- Context: a delivery robot's head is a thin formed ABS shell, open at the back, with an upright ear at each end. A flat 3 mm back plate closes it. The shell has nothing that a screw could hold in; this piece provides it, one in each ear.
- Datum: middle of the head's lower edge, in the plane of the open rim.
- Ear, outside, as across and up: (232, 0), (255, 29), (243, 133), (221, 133), (198, 87), corners rounded at 10 to 30 mm. The wall is 2.7 mm and narrows inward by 3 degrees. Toward the middle the head is open.
- Two M4 x 10 screws through the back plate at (231, 118) and (229, 18).
- Load: someone pushes an ear's tip with 100 N, which pulls at the upper screw with 115 N.
- The head is taken off for service.
- 400 a year.

The piece has to stay in the shell for good, and glue holds best between like plastics, so it is ABS. Its outline follows the ear's inside with 0.5 mm of room at the rim. The shell narrows by 8 x tan 3° = 0.4 mm over the block's depth, so the block still goes in fully and ends up almost without a gap.

It is 8 mm thick, as long as an M4 brass insert; the screw reaches 7 mm into it. Inserts are worth their price because the head comes off for service. The holes are 5 mm and lie at the two screw places, with some 8 mm or more of plastic round each, ample for a pull of 115 N.

Toward the middle it is cut off straight, 216 mm out.

The shape is a flat profile with square-cut edges, so it is routed from 8 mm sheet and only the two holes are drilled. It must not be laser-cut: ABS this thick melts and chars, and its fumes contain hydrogen cyanide. Turned over, the same piece fits the other ear, because the holes go right through.

The model, in CadQuery:

```python
"""Ear block. Across and up are measured from the head's datum; z = 0 is the middle of the block's thickness, not the plane of the rim."""

import cadquery as cq

FORMED_T = 2.7
HEAD_H = 87
EAR_H = 133
HEAD_OUTLINE = [(232, 0, 12), (255, 29, 14), (243, EAR_H, 10), (221, EAR_H, 10), (198, HEAD_H, 30)]  # across, up, radius
EAR_SCREWS, EAR_BLOCK_X, EAR_BLOCK_T = [(231, 118), (229, 18)], 216, 8

inset = FORMED_T + 0.5

# the ear's end of the head, closed off inboard of the block
corners = [(x, y) for x, y, _ in HEAD_OUTLINE] + [(HEAD_OUTLINE[-1][0], 0)]
filler = (
    cq.Workplane("XY")
    .workplane(offset=-EAR_BLOCK_T / 2)
    .polyline(corners)
    .close()
    .offset2D(-inset, "intersection")
    .extrude(EAR_BLOCK_T)
)

# the last corner of the outline lies outside the block
for x, y, r in HEAD_OUTLINE[:-1]:
    filler = filler.edges("|Z").edges(cq.selectors.NearestToPointSelector((x, y, 0))).fillet(r - inset)

filler = filler.intersect(
    cq.Workplane("XY")
    .box(60, 2 * EAR_H, EAR_BLOCK_T, centered=(False, True, True))
    .translate((EAR_BLOCK_X, 0, 0))
)

filler = (
    filler.faces(">Z")
    .workplane(origin=(0, 0, 0))
    .pushPoints(EAR_SCREWS)
    .hole(5)  # for M4 inserts
)

result = filler
```
